A 10 mm countershaft hangs from this housing into a robot arm's frame and turns in two ball bearings, 26 mm across and 8 mm wide, preloaded by a wave spring 2 mm high under a cap; one belt pulls it forward with 273 N, 22.5 mm below the frame's rim, another back with 100 N, 7 mm below. Measured from the shaft's axis, the housing stands on the rim on M5 threads at (±54, -4) and (±54, 13), and has to move 2.5 mm either way to tighten the forward belt, for which two 5 mm pins stand up from the rim at (±54, -33). A motor's face lies at y -21.8 ±2.5 within x ±32 mm, another drive begins at y 27 and pushes a screw against the housing 11.5 mm up, the cover leaves 60.5 mm to each side, and 400 are needed a year.

Both belts pull below the bearings, so the distance between these decides their load. At 36 mm the lower one carries (273 × 64.5 - 100 × 49) / 36 = 353 N; at 18 mm it would be 533 N. One 26 mm bore, 46 mm deep, takes both bearings and the spring, so they are in line without fitting.

The form is a bridge milled from 6061 flat bar: a 10 mm foot 120 mm long, with a boss up to 48 mm. The boss is only 34 mm wide, which leaves 4 mm beside the bore and, with the housing fully forward, 2.3 mm to the motor at mid-travel; only with the motor fully back as well would the two touch. The boss's flat rear face takes the other drive's screw.

Slots 5.5 mm wide give the 5 mm of travel. M4 threads in the front edge, in line with the pins, take jack screws that push the housing back and tighten the belt.

The model, in CadQuery:

```python
"""Countershaft housing."""

import math
import cadquery as cq

PITCH = {4: 0.7}  # ISO metric: coarse to M6, fine above
CLEARANCE = {5: 5.5}
DRILL_POINT = 140
LEAD_IN = 0.5


def both(*points):
    return [(side * x, *rest) for x, *rest in points for side in (1, -1)]


def tan(degrees):
    return math.tan(math.radians(degrees))


BEARING_D = 26
BEARING_W = 8
BEARING_Z = 2
BEARING_SPAN = 36
COUNTER_TOP = BEARING_Z + BEARING_SPAN + BEARING_W
SPRING_H = 2
BRIDGE_HALF, BRIDGE_END_W, BRIDGE_WAIST, BRIDGE_T, BRIDGE_H, BRIDGE_BOSS = 60, 44, (34, 45), 10, COUNTER_TOP + SPRING_H, (46, 34)
SLOT_TRAVEL, BRIDGE_SLOT_X = 5, 54
BRIDGE_SLOTS = both((BRIDGE_SLOT_X, -4), (BRIDGE_SLOT_X, 13))
PASSAGE_D = 22.5
KEEPERS = both((17.5, 0, BRIDGE_H))
JACKS = both((BRIDGE_SLOT_X, -BRIDGE_END_W / 2, BRIDGE_T / 2))


def tapped(d, depth):
    """The tool for a blind tapped hole, with its mouth at the origin and its way out along +z."""
    core = round(d - PITCH[d], 2)
    drilled_depth = depth + 1.5 * PITCH[d] + 0.1
    profile = [
        (0, 0.2),
        (d / 2, 0.2),
        (d / 2, -depth),
        (core / 2, -drilled_depth),
        (0, -drilled_depth - core / 2 / tan(DRILL_POINT / 2)),
    ]
    return cq.Workplane("XZ").polyline(profile).close().revolve(360, (0, 0), (0, 1))


def bridge_outline():
    """As narrow as its boss in the middle, between the motor in front and the other drive behind."""
    waist, end = BRIDGE_BOSS[1] / 2, BRIDGE_END_W / 2
    back = [(BRIDGE_HALF, end), (BRIDGE_WAIST[1], end), (BRIDGE_WAIST[0], waist)]
    back += [(-x, y) for x, y in back[::-1]]
    return back + [(x, -y) for x, y in back[::-1]]


# plate
bridge = (
    cq.Workplane("XY")
    .polyline(bridge_outline())
    .close()
    .extrude(BRIDGE_T)
    .edges("|Z")
    .filter(lambda e: abs(e.Center().x) < BRIDGE_HALF - 0.01)
    .fillet(12)
    .edges("|Z and (<X or >X)")
    .fillet(2)
    .faces(">Z")
    .workplane()
    .pushPoints(BRIDGE_SLOTS)
    .slot2D(SLOT_TRAVEL + CLEARANCE[5], CLEARANCE[5], 90)
    .cutThruAll()
)

# boss, with the bearing seat and the passage below it
bridge = (
    bridge.faces(">Z")
    .workplane()
    .slot2D(*BRIDGE_BOSS)
    .extrude(BRIDGE_H - BRIDGE_T)
    .faces(">Z")
    .workplane()
    .hole(BEARING_D, BRIDGE_H - BEARING_Z)
    .faces(">Z")
    .edges(cq.selectors.RadiusNthSelector(0))
    .chamfer(LEAD_IN)
    .faces(">Z")
    .workplane()
    .hole(PASSAGE_D)
)

# tapped holes for the keepers and the jacks
keeper = tapped(4, 8.4)
for p in KEEPERS:
    bridge = bridge.cut(keeper.translate(p))

jack = tapped(4, 9.4).rotate((0, 0, 0), (1, 0, 0), 90)
for p in JACKS:
    bridge = bridge.cut(jack.translate(p))

result = bridge
```
